Every robot must carry its type, serial number and electrical ratings where an inspector can read them for the life of the machine. The place is the flat top of the cast connector box at the back of the base, which is painted.

From the robot's vertical axis, the flat runs from 175 to 259 mm to the rear and reaches 104 mm to the right of the centreline. On the left an earth stud stands 70 mm from the centreline; keep that side free for its cable. The casting is hollow below, and we don't want holes in it. Nothing loads the plate except cleaning rags, gloves and grinding dust. We build 200 robots a year, each with its own data.

With no holes allowed, the plate has to be light and flat enough to stay on by adhesive. I choose 5052-H32 aluminium sheet, 0.76 mm thick. It is stiff enough to lie flat, and anodising gives a hard face that keeps its marking under rags and dust.

The plate is 45 × 70 mm and sits wholly to the right of the centreline, from 22 to 92 mm, away from the earth cable. Front to back it covers 205 to 250 mm, which leaves 9 mm to the rounded rear edge, so no part of the adhesive hangs over a curve.

Corners have a 3 mm radius so that gloves don't lift them. Laser cutting suits 200 a year without a punch tool. Tumbling takes off the burr before anodising. The face stays plain for the data of each machine.

CAD program (FreeCAD, mm):

```python
"""Rating plate."""

import FreeCAD as App
import Part
from FreeCAD import Vector

RATING_PLATE, RATING_SHEET = (-250, -92, -205, -22, 3), 0.76

u0, v0, u1, v1, r = RATING_PLATE
thick = RATING_SHEET

blank = Part.makeBox(u1 - u0, v1 - v0, thick, Vector(u0, v0, 0))
corners = [e for e in blank.Edges if abs(e.CenterOfMass.z - thick / 2) < 0.01]

result = blank.makeFillet(r, corners)
Part.show(result)
```
